Two chains raise the fork carriage of a stacker. A plate on the carriage must take their pull and carry a few sensors. The datum is the middle of the carriage's lower crossbar, at its front face; y is measured from there toward the mast.
- Carriage side plates stand at x = ±240, and the crossbar runs behind the whole width.
- Chains: anchors with M16 studs at x = ±65, y = 30, each pulling up with 7 kN.
- Two slack-chain switches at x = ±120, each on two M5 screws 44 apart, and a sensor box at x = -195 on two M5 screws 62 apart, all at y = 30 and screwed from above.
- Sensor leads of 4 mm come up from below near the middle.
- As the carriage rises it passes a tongue of the mast, 60 wide, that comes to y = 43. Its flanks fall away at about 45 degrees.

One per truck, 120 a year.

The chains pull only 30 mm in front of a heavy crossbar. A flat plate welded along that bar, and to the side plates at its ends, therefore carries them on a very short lever. I use 20 mm S355, 480 wide and 50 deep.

The depth puts 20 mm of plate in front of the stud centres, or 11 beyond the edge of each 17.5 mm hole. At the middle the front edge is cut back to y = 37, with flanks at 45 degrees, and the mast's tongue passes with 6 mm to spare.

Six M5 threads hold the switches and the box from above, so no nuts are needed underneath. A 14 mm hole on the centreline, at y = 18, lets the sensor leads through behind the notch.

The laser cuts outline and large holes, and the threads are left to drill and tap. On sharp edges in the lead hole the sensor leads would chafe as the carriage shakes, so a countersink gives both edges a 1 mm chamfer. The plate then goes into the carriage's weld jig.

The part in CadQuery (millimetres):

```python
"""Anchor plate, with its underside on z = 0.

The crossbar's front face lies at y = 1070, and y falls toward the mast; x runs to the right as seen from the mast.
"""

import cadquery as cq

MAST_HALF = 440
STAGE_STEP = 60
CARRIAGE_X = MAST_HALF - 3 * STAGE_STEP  # outer face
FOOT_T = 20
CENTRE_RAM_Y = 975
CHAIN_R = 65
CHAIN_X = 65
LEAD_HOLE = 14
BAR_T = 20
BACKING_T = 25
SIDE_PLATE_T = 20
FORK_T = 40
FORK_FACE_Y = 1155
BACKING_Y = FORK_FACE_Y - FORK_T - BAR_T - BACKING_T
ANCHOR_PLATE_Y = 1020
ANCHOR_Y = CENTRE_RAM_Y + CHAIN_R
PHOTOCELL_WAY_Y = 1052
SWITCH_X = 120
SENSOR_SCREWS = 44
SENSOR_BOX_X = -195
SENSOR_BOX_SCREWS = 62
SIDES = (-1, 1)
CLEAR = {3: 3.4, 4: 4.5, 5: 5.5, 6: 6.6, 8: 9, 10: 11, 12: 13.5, 16: 17.5}  # ISO 273, medium


def mirrored(points):
    """The right half of an outline, then the left."""
    return [*points, *[(-x, y) for x, y in reversed(points) if x]]


def pair(x, z, apart):
    return [(x - apart / 2, z), (x + apart / 2, z)]


SENSOR_FEET = pair(SENSOR_BOX_X, ANCHOR_Y, SENSOR_BOX_SCREWS) + [hole for side in SIDES for hole in pair(side * SWITCH_X, ANCHOR_Y, SENSOR_SCREWS)]

right = [(35, CENTRE_RAM_Y + 58), (48, ANCHOR_PLATE_Y), (CARRIAGE_X - SIDE_PLATE_T, ANCHOR_PLATE_Y), (CARRIAGE_X - SIDE_PLATE_T, BACKING_Y)]
plate = (
    cq.Workplane("XY")
    .polyline(mirrored(right))
    .close()
    .pushPoints(mirrored([(CHAIN_X, ANCHOR_Y)]))
    .circle(CLEAR[16] / 2)
    .pushPoints(SENSOR_FEET)
    .circle(5 / 2)
    .pushPoints([(0, PHOTOCELL_WAY_Y)])
    .circle(LEAD_HOLE / 2)
    .extrude(FOOT_T)
)
plate = (
    plate.edges("%CIRCLE")
    .filter(lambda edge: abs(edge.radius() - LEAD_HOLE / 2) < 0.01)
    .chamfer(1)  # spares the sensor leads
)

result = plate
```
